This ring holds a gas tube in its fitting against blow-out. Distances run back from the heel of the sealing ring in front of it.

- The tube is annealed 316L, 6.35 mm, and is pushed in from behind through the nut.
- The sealing ring, 300 HV, has a cone of 30° a side in its heel, 7.9 mm at the opening and narrowing to 6.45 mm. First contact should leave about 0.9 mm of travel down this cone.
- The nut pushes from behind with about 13 kN. Its shoulder slopes 15° and starts at 2.05 mm, at a 6.5 mm hole. Around it is a recess of 8.9 mm, which ends at 1.2 mm.
- Tightening drives the ring about 0.7 mm into the cone. Two remakes follow.
- Blow-out force is 1.11 kN in service and 4.45 kN at burst pressure.
- Bakes reach 200 °C. We need 4,000 a year.

To bite, the nose must be harder than both the tube and the ring that bends it. Hard-drawn 316 bar at 370 HV gives that with no heat treatment. The ring is turned and reamed, then deburred and passivated.

It is 2.4 mm long. The nose is 7.7 mm in diameter and tapers to 7.5 mm at the tip, so it enters the cone by 0.35 mm and has 0.91 mm of travel left. The 0.5 mm land at the tip avoids a knife edge.

An 8.7 mm flange centres in the nut's recess with 0.2 mm of play. The heel slopes 15° to match the nut's shoulder, which therefore also presses it inward. A 0.25 mm chamfer leads the tube into the 6.45 mm bore.

I estimate the grip at 5 kN. Pull tests must confirm that it exceeds the 4.45 kN at burst. A smaller nose would be thinner and hold less, so that diameter is gauged on every batch.

The part in OpenSCAD (millimetres):

```openscad
// Back ferrule. Heel at z = 0, nose on top.

$fn = 96;
eps = 0.01;

TUBE_FIT = 6.45;  // socket and ferrules, for 1/4 inch (6.35) tube
BACK_D = 8.7;
BACK_L = 2.4;
BACK_FLANGE = 0.8;
BACK_NOSE_D = 7.7;
BACK_TIP_D = 7.5;
BACK_ANGLE = 20;
BACK_LEAD = 0.25;  // chamfer that leads the tube into the bore
DRIVE_ANGLE = 15;  // back ferrule's heel and the nut's shoulder

// Outline between the axis and a run of [diameter, z] steps.
function half_section(steps) = concat(
    [[0, steps[0][1]]],
    [for (s = steps) [s[0] / 2, s[1]]],
    [[0, steps[len(steps) - 1][1]]]
);

BACK_OUTSIDE = [
    [TUBE_FIT, 0],
    [BACK_D, (BACK_D - TUBE_FIT) / 2 * tan(DRIVE_ANGLE)],
    [BACK_D, BACK_FLANGE],
    [BACK_NOSE_D, BACK_FLANGE + (BACK_D - BACK_NOSE_D) / 2],
    [BACK_NOSE_D, BACK_L - (BACK_NOSE_D - BACK_TIP_D) / 2 / tan(BACK_ANGLE)],
    [BACK_TIP_D, BACK_L]
];

// Bore with its 45 degree lead-in at the heel.
BACK_BORE = [
    [TUBE_FIT + 2 * (BACK_LEAD + eps), -eps],
    [TUBE_FIT, BACK_LEAD],
    [TUBE_FIT, BACK_L + eps]
];

module ferrule() {
    rotate_extrude()
        difference() {
            polygon(half_section(BACK_OUTSIDE));
            // runs past the axis to leave a clean bore
            union() {
                polygon(half_section(BACK_BORE));
                translate([-eps, -eps])
                    square([2 * eps, BACK_L + 2 * eps]);
            }
        }
}

ferrule();
```
